- Moves gas in a dry vacuum pump: circles at 5 mm radius, 1,425 rpm, between two fixed scrolls. Sweep at least 374 cm³ a turn, for 32 m³/h.
- Datum: its hub axis and mid-plane; for the fixed scrolls, the orbit's centre.
- Fixed scrolls: floors at ±40, wall tips at ±6.2. Walls 3.88 mm thick follow sixteen quarter-arcs about a 4.5 mm square's corners, radii 36–103.5, from 190°. Chamber radius 129.
- Hub: two 42×20 needle bearings centred at ±17.5; 45×7 seals at ±28 to ±35.
- Three crank pins at radius 114, 90/210/330°: paired 13×5 ball bearings, 0.5 to 5.5 either side.
- Tip seals: 1.9×3 mm strips on sponge cord.
- Exhaust and purge connect to one side only; both sides must share them.
- Up to 1 bar across a wall; damp gas, no oil.
- Counterweights suit about 2.6 kg.
- Make 1,000 a year.

Gas on one face would push the plate hard along its axis, so both faces carry the same spiral and the axial forces largely cancel. Each sweeps 5,510 mm²; two faces 34 mm high give 375 cm³ a turn.

Cast A356 avoids milling a 10 kg billet down to about 2.6 kg. It is stress-relieved, machined and hard anodised.

With 9 mm between wall centrelines, a 5 mm swing and a 0.12 mm gap leave walls 3.88 mm thick. At 1 bar their roots see (0.1 × 33.8² / 2) / (3.88² / 6) = 23 MPa.

The plate is 12 mm thick. Only three ears reach the crank pins. At radius 123 plus the swing they clear the chamber by 1 mm. A 1 mm rib in each eye stops the paired bearings.

The spiral grows out of the hub, which holds the needle bearings and seals. A 13.5 mm hole near the centre joins both sides to the exhaust, and three 3.5 mm holes share the purge air.

The model, in CadQuery:

```python
"""Orbiting scroll."""

from math import ceil, copysign, cos, degrees, radians, sin, sqrt, tan
import cadquery as cq

STOCK = 1
RIB_DRAFT = 2
LEAD_IN = 0.5
LEAD_ANGLE = 30
THROW, WRAP_PITCH, WRAP_HEIGHT, QUARTERS = 5, 18, 34, 16
FIRST_RADIUS, WRAP_START = 27, 190
FLANK_GAP, TIP_GAP, HALF_PLATE = 0.12, 0.2, 6  # the anodising takes 0.025 off each gap
HALF_WALL = (WRAP_PITCH / 2 - THROW - FLANK_GAP) / 2
FLOOR = HALF_PLATE + WRAP_HEIGHT
ORBITING_TIP = FLOOR - TIP_GAP
SEAL_GROOVE = 2
SEAL_LOCK = 0.8
SEAL_HEIGHT = 3
CUSHION_ROOM = 1.4
SEAL_DEPTH = SEAL_HEIGHT + CUSHION_ROOM
ORBITING_SEAL = (0, 0.7)
PLATE_R, EAR_R, EAR_W, TRANSFER_D, BALANCE_D = 112, 123, 24, 13.5, 3.5
HUB_SEAL_OD = 45
HUB_SEAL_Z = 28
HUB_BORE = 41.96
PIN_EYE = 12.985
PIN_R = 114
PIN_ANGLES = (90, 210, 330)
EYE_RIB_D = 11.5
SHIM_T = 1


def polar(r, angle, centre=(0, 0)):
    return centre[0] + r * cos(radians(angle)), centre[1] + r * sin(radians(angle))


PIN_CRANKS = [polar(PIN_R, a) for a in PIN_ANGLES]


def arc(centre, r, start, end):
    """Steps (x, y, radius) of a quarter turn at most; a positive radius turns left."""
    n = -int(-abs(end - start) // 90)
    return [(*polar(r, start + (end - start) * k / n, centre), r if end > start else -r) for k in range(1, n + 1)]


def spiral_point(quarter, offset=0):
    """So many quarter turns along the orbiting wrap's middle line, and so far outside it."""
    centre = polar(WRAP_PITCH / 4 / sqrt(2), WRAP_START + 90 * int(quarter) + 135)
    return polar(FIRST_RADIUS + int(quarter) * WRAP_PITCH / 4 + offset, WRAP_START + 90 * quarter, centre)


def spiral(start, end, offset=0):
    way = 1 if end > start else -1
    stops = sorted({start, end, *range(ceil(min(start, end)), ceil(max(start, end)))})[::way]
    return [(*spiral_point(b, offset), way * (FIRST_RADIUS + int(min(a, b)) * WRAP_PITCH / 4 + offset)) for a, b in zip(stops, stops[1:])]


def along(offset, start=0, end=QUARTERS):
    return [spiral_point(start, offset), *spiral(start, end, offset)]


def band(half, offset, start=0, end=QUARTERS):
    """A spiral strip with round ends."""
    first, last = WRAP_START + 90 * start, WRAP_START + 90 * end
    return [*along(offset + half, start, end), *arc(spiral_point(end, offset), half, last, last + 180),
            *spiral(end, start, offset - half), *arc(spiral_point(start, offset), half, first - 180, first)]


def seal_runs(offset, start):
    """A tip seal's groove in lengths of half a turn; where their round ends overlap, a waist of 1.83 pinches the seal."""
    locks = [q + 0.5 for q in range(1, QUARTERS, 2)]
    beyond = [q + degrees(SEAL_LOCK / (FIRST_RADIUS + int(q) * WRAP_PITCH / 4 + offset)) / 90 for q in locks]
    return [(offset, a, b) for a, b in zip([start, *beyond], [*locks, QUARTERS])]


def wrap_and_hub(half):
    """The orbiting wrap growing out of its hub; wider by the throw, it is the room in a fixed scroll."""
    return [*along(half), *arc(spiral_point(QUARTERS), half, WRAP_START, WRAP_START + 180),
            *spiral(QUARTERS, 4, -half), *arc(spiral_point(0, WRAP_PITCH / 2), WRAP_PITCH / 2 - half, WRAP_START, WRAP_START - 180)]


def prism(outline, z0, z1):
    """An outline extruded from z0 to z1."""
    sketch = cq.Workplane("XY", origin=(0, 0, z0)).moveTo(*outline[0])
    for x, y, r in outline[1:]:
        sketch = sketch.radiusArc((x, y), -r)
    return sketch.close().extrude(z1 - z0)


def seat(d, mouth, floor):
    """The bore for a bearing or seal, with its lead-in."""
    cone = mouth + copysign(LEAD_IN / tan(radians(LEAD_ANGLE)), floor - mouth)
    return (
        cq.Workplane("XZ")
        .polyline([(0, mouth), (d / 2 + LEAD_IN, mouth), (d / 2, cone), (d / 2, floor), (0, floor)])
        .close()
        .revolve(360, (0, 0), (0, 1))
    )


TRANSFER, *BALANCE_HOLES = (spiral_point(quarter, WRAP_PITCH / 2) for quarter in (0, 4.5, 5.5, 6.5))

# upper half of the plate with its three ears
ear_start, ear_end = 90, EAR_R + STOCK
scroll = (
    cq.Workplane("XY")
    .circle(PLATE_R)
    .extrude(HALF_PLATE, taper=RIB_DRAFT)
    .polarArray((ear_start + ear_end) / 2, 90, 360, 3)
    .slot2D(ear_end - ear_start, EAR_W)
    .extrude(HALF_PLATE, taper=RIB_DRAFT)
    .intersect(cq.Workplane("XY").circle(EAR_R).extrude(HALF_PLATE))
)

scroll = scroll.union(prism(wrap_and_hub(HALF_WALL), 0, ORBITING_TIP))
for run in seal_runs(*ORBITING_SEAL):
    scroll = scroll.cut(prism(band(SEAL_GROOVE / 2, *run), FLOOR - SEAL_DEPTH, FLOOR))

scroll = scroll.cut(seat(HUB_SEAL_OD, ORBITING_TIP, HUB_SEAL_Z))
scroll = scroll.cut(seat(HUB_BORE, HUB_SEAL_Z, 0))

pin_seat = seat(PIN_EYE, HALF_PLATE, SHIM_T / 2)  # a rib stays between each pair of bearings
for x, y in PIN_CRANKS:
    scroll = scroll.cut(pin_seat.translate((x, y, 0)))

scroll = scroll.pushPoints(PIN_CRANKS).circle(EYE_RIB_D / 2).cutBlind(HALF_PLATE)
# leads the outer side's gas to the port until its last pocket is empty
scroll = scroll.pushPoints([TRANSFER]).circle(TRANSFER_D / 2).cutBlind(HALF_PLATE)
# share the purge gas and its pressure between the two sides
scroll = scroll.pushPoints(BALANCE_HOLES).circle(BALANCE_D / 2).cutBlind(HALF_PLATE)

result = scroll.mirror("XY", union=True)
```
